The nose of a small indoor robot rides on a loose 15 mm steel ball. Design the piece that holds the ball and lets it roll in any direction without oil.

All sizes are from the ball's centre, which is 7.5 mm above the floor. Two brass hexagon spacers hang from the robot's board at 20.75 mm to the left and right. They are 3.5 mm across flats and tapped M2, and their lower ends are 9.5 mm above the centre. M2 × 6 screws come from below. Screw bosses behind the ball hang down to 12.5 mm above the centre, so stay under them.

A hand leaning on the nose presses straight down with 50 N. When the robot is lifted, the 14 g ball must stay in, yet a thumb should be able to push it in for cleaning or replacement. The piece must clear the floor by at least 2 mm. We build 10,000 robots a year.

Acetal slides on dry steel and springs well, so one moulding can be both bearing and snap.

The ball bears on the middle of a 3 mm flange between the spacers. Under 50 N, each side carries 25 N at 20.75 mm. Across the middle, less the windows, that gives 25 × 20.75 / 25.9 = 20 MPa, well within acetal's strength. The ball may still mark its contact spot under such a push. Seats 1 mm deep locate the spacers.

Four claws, 3.7 mm wide, reach below the ball's middle and end 3 mm above the floor. Their lips stand 0.35 mm inside the ball's radius. Springing a 3 mm thick claw that far over 10.4 mm strains it by 1.5 × 3 × 0.35 / 10.4² = 1.5 %, which acetal takes repeatedly. Elsewhere the claws clear the ball by 0.2 mm.

The lips are undercut, so a window through the flange above each one lets the mould's steel reach it without a slide.

The model, in FreeCAD:

```python
"""Caster holder. Origin at the ball's centre; the ball bears on the middle of the flange."""

import math
import FreeCAD as App
import Part
from FreeCAD import Vector

SIDES = (1, -1)  # left, right
DRAFT = 1
RIB_DRAFT = 0.6  # on the claws and windows
TYRE_D = 44
AXLE_Z = TYRE_D / 2
ROOT_R = 0.5  # inside corners of the mouldings
MOTOR_H = 10
M2_HOLE = 2.2  # clearance for M2
BOARD_Z = AXLE_Z + MOTOR_H / 2
BALL_D = 15
CASTER_PITCH = 41.5
BALL_PLAY, CLAW_BARB = 0.2, 0.35
CLAW_W, CLAW_R, CLAW_TIP_Z = 3.7, 10.8, 2.8  # cutting the claws to width also trims their tips, to 3 mm above the floor
SKIRT_D, SKIRT_WALL, SKIRT_Z = 17.2, 1.6, 11.3
SKIRT_GAP = 1.1  # beside each claw, for the mould's steel and so that the claw can spring
FLANGE_D, FLANGE_T, FLANGE_EAR_D, WINDOW_R = 23, 3, 7, 5
SPACER_L = 10
SPACER_SEAT_D = 4.4

Z_AXIS = Vector(0, 0, 1)


def cross(z, width, height, taper):
    """Two crossed bars from z to z + height, narrowing on the way."""
    end, half = -FLANGE_D / 2 - 2, width / 2
    far = half - abs(height) * math.tan(math.radians(taper))
    points = [(-half, z), (half, z), (far, z + height), (-far, z + height), (-half, z)]
    profile = Part.Face(Part.makePolygon([Vector(end, y, h) for y, h in points]))
    bar = profile.extrude(Vector(-2 * end, 0, 0))
    return bar.fuse(bar.rotated(Vector(0, 0, 0), Z_AXIS, 90)).removeSplitter()


def ring(points):
    """Revolve a closed profile of (radius, z) points."""
    profile = Part.makePolygon([Vector(x, 0, z) for x, z in points + points[:1]])
    return Part.Face(profile).revolve(Vector(0, 0, 0), Z_AXIS, 360)


def rim(shape, radius, z):
    """The circular edges of a ring at this radius and height."""
    return [
        e for e in shape.Edges
        if isinstance(e.Curve, Part.Circle)
        and abs(e.Curve.Radius - radius) < 1e-3
        and abs(e.Curve.Center.z - z) < 1e-3
    ]


SEAT_R, LIP_R = BALL_D / 2 + BALL_PLAY, BALL_D / 2 - CLAW_BARB
LIP_Z, FLANGE_TOP = -math.sqrt(SEAT_R**2 - LIP_R**2), BALL_D / 2 + FLANGE_T  # from the ball's centre
SEAT_TOP_R = SEAT_R + FLANGE_TOP * math.tan(math.radians(DRAFT))


def window_shape():
    """The room behind each claw's lip, open through the flange."""
    points = [(SEAT_R, 0), (SEAT_TOP_R, FLANGE_TOP), (WINDOW_R, FLANGE_TOP), (WINDOW_R + 0.6, LIP_Z), (LIP_R, LIP_Z)]
    points = [Vector(x, 0, z) for x, z in points]
    middle = math.asin(LIP_Z / SEAT_R) / 2
    seat = Part.Arc(points[-1], Vector(SEAT_R * math.cos(middle), 0, SEAT_R * math.sin(middle)), points[0])
    edges = [Part.LineSegment(a, b).toShape() for a, b in zip(points, points[1:])]
    profile = Part.Face(Part.Wire(edges + [seat.toShape()]))
    window = profile.revolve(Vector(0, 0, 0), Z_AXIS, 360)
    return window.common(cross(FLANGE_TOP, CLAW_W, -BALL_D, RIB_DRAFT))


under, tip, hem = BALL_D / 2, CLAW_TIP_Z - BALL_D / 2, SKIRT_Z - BALL_D / 2

claws = ring([
    (LIP_R, LIP_Z), (LIP_R + 0.6, tip), (CLAW_R - 0.3, tip), (CLAW_R, under),
    (CLAW_R + 0.6, under), (CLAW_R + 0.6, under + 1), (LIP_R, under + 1),
])
claws = claws.makeFillet(ROOT_R, rim(claws, CLAW_R, under))
claws = claws.makeFillet(2, rim(claws, CLAW_R - 0.3, tip))
claws = claws.common(cross(FLANGE_TOP, CLAW_W, -BALL_D, RIB_DRAFT))

r = SKIRT_D / 2
skirt = ring([
    (r - SKIRT_WALL - 0.1, under), (r - SKIRT_WALL, hem), (r - 0.1, hem), (r, under),
    (r + SKIRT_WALL / 2, under), (r + SKIRT_WALL / 2, under + 1),
    (r - 1.5 * SKIRT_WALL, under + 1), (r - 1.5 * SKIRT_WALL, under),
])
skirt = skirt.makeFillet(ROOT_R, rim(skirt, r - SKIRT_WALL - 0.1, under) + rim(skirt, r, under))
skirt = skirt.cut(cross(hem, CLAW_W + 2 * SKIRT_GAP + 0.2, under - hem, DRAFT))

lean = math.acos((FLANGE_D - FLANGE_EAR_D) / CASTER_PITCH)
mid_x, mid_y = FLANGE_D / 2 * math.cos(lean), FLANGE_D / 2 * math.sin(lean)
ear_x = CASTER_PITCH / 2 + FLANGE_EAR_D / 2 * math.cos(lean)
ear_y = FLANGE_EAR_D / 2 * math.sin(lean)
ear_end = CASTER_PITCH / 2 + FLANGE_EAR_D / 2


def at(x, y):
    return Vector(x, y, FLANGE_TOP)


outline = [
    Part.Arc(at(ear_x, -ear_y), at(ear_end, 0), at(ear_x, ear_y)),
    Part.LineSegment(at(ear_x, ear_y), at(mid_x, mid_y)),
    Part.Arc(at(mid_x, mid_y), at(0, FLANGE_D / 2), at(-mid_x, mid_y)),
    Part.LineSegment(at(-mid_x, mid_y), at(-ear_x, ear_y)),
    Part.Arc(at(-ear_x, ear_y), at(-ear_end, 0), at(-ear_x, -ear_y)),
    Part.LineSegment(at(-ear_x, -ear_y), at(-mid_x, -mid_y)),
    Part.Arc(at(-mid_x, -mid_y), at(0, -FLANGE_D / 2), at(mid_x, -mid_y)),
    Part.LineSegment(at(mid_x, -mid_y), at(ear_x, -ear_y)),
]
flange = Part.Face(Part.Wire([g.toShape() for g in outline])).extrude(Vector(0, 0, -FLANGE_T))
holder = flange.fuse(skirt).removeSplitter()

for side in SIDES:
    x = side * CASTER_PITCH / 2
    holder = holder.cut(Part.makeCylinder(M2_HOLE / 2, FLANGE_T + 2, Vector(x, 0, under - 1)))
    # seats that locate the spacers
    seat_z = BOARD_Z - SPACER_L - BALL_D / 2
    holder = holder.cut(Part.makeCylinder(SPACER_SEAT_D / 2, FLANGE_T, Vector(x, 0, seat_z)))

holder = holder.fuse(claws).removeSplitter()
holder = holder.cut(window_shape()).removeSplitter()

result = holder
Part.show(result)
```
